Design the wall that keeps concrete splash and fingers away from a slewing ring's outside teeth. Take the ring's axis and the underside of the turning deck as datum. The deck is round there, with a radius of 495 mm, and the wall turns with it at 3°/s. The fixed teeth reach a radius of 474 mm, and stand from 14 to 64 mm below the deck. A fixed disc of radius 480 mm, 30 mm thick, lies 68 mm below the deck. On one side a pan encloses two gears that mesh with the ring; its side walls are parallel, with inner faces 450 mm apart and centred on a radial line, and the wall must leave that width open. The pan's floor is 454 mm wide, lies 66 to 68 mm below the deck and reaches in to a radius of 484 mm. It carries no load beyond knocks. Sixty are needed each year, for outdoor use.

The wall has to fit between the teeth and the deck's edge. An inside radius of 484 mm clears the teeth by 10 mm. With 2 mm sheet the outside is at 486 mm, which leaves a 9 mm ledge under the deck for a weld.

The height is 74 mm, so the wall laps the fixed disc's rim by 6 mm and leaves a slit of 4 mm, which is wide enough not to rub. A wall of 62 mm would end 6 mm above the disc's level, and wouldn't keep fingers out: its slit would measure √(6² + 4²) = 7.2 mm, with the teeth 7 mm behind it, where ISO 13857 asks for 20 mm. Behind a slit of 4 mm, 2 mm are enough. The teeth begin 10 mm above the wall's lower edge, which would do for a slit of up to 6 mm, so the wall may stray by 2 mm in rolling and welding.

The opening for the gear pan follows from the pan's floor, which a wall of this height has to pass: 2 × arcsin(227 / 484) is 56°, so the wall is an arc of 304°. The pan's sides alone would need 2 × arcsin(225 / 486) = 55°, but the ends of an arc of 305° would run into the floor. The floor's inner corners are rounded by 4 mm, and clear the wall's ends by 3 mm. The pan's sides come up to its two ends.

Since it only takes knocks, S235 is enough. A plain strip is laser-cut and rolled; it has no holes or flanges, which would distort in the rolls.

CAD program (CadQuery, mm):

```python
"""Slew guard, drawn upward from its lower edge: its top, at z = 74, meets the deck's underside."""

import math
import cadquery as cq


def sin(degrees):
    return math.sin(math.radians(degrees))


def shell(d, t, length, angle=360):
    """Sheet rolled about Z, clockwise from -Y, where its seam lies."""
    return (
        cq.Workplane("YZ")
        .moveTo(-d / 2 + t / 2, length / 2)
        .rect(t, length)
        .revolve(angle, (0, 0, 0), (0, -1, 0))
    )


MODULE = 6
PINION_TEETH = 24
TIP_D = MODULE * (PINION_TEETH + 2)
RELEASE = 24  # slots let a jack screw draw the pinion out of mesh, so that the arms can be pulled round by hand
SHIELD_T = 2
SHIELD_H = 74  # it laps the rim of the disc under the ring by 6, which keeps fingers out
MESH_R = TIP_D / 2 + RELEASE + 6


def ring_guard(teeth, at, encoder_at, guard_r):
    """The floor of the gears' pan passes between its ends."""
    centres = MODULE * (teeth + PINION_TEETH) / 2
    middle = (at + encoder_at) / 2
    gear_y = centres * sin(encoder_at - middle)  # the encoder gear's axis, with X midway between the two gears
    opening = 2 * math.degrees(math.asin((gear_y + MESH_R + SHIELD_T) / guard_r))
    return shell(2 * (guard_r + SHIELD_T), SHIELD_T, SHIELD_H, angle=360 - round(opening))


result = ring_guard(teeth=156, at=180, encoder_at=205, guard_r=484)
```
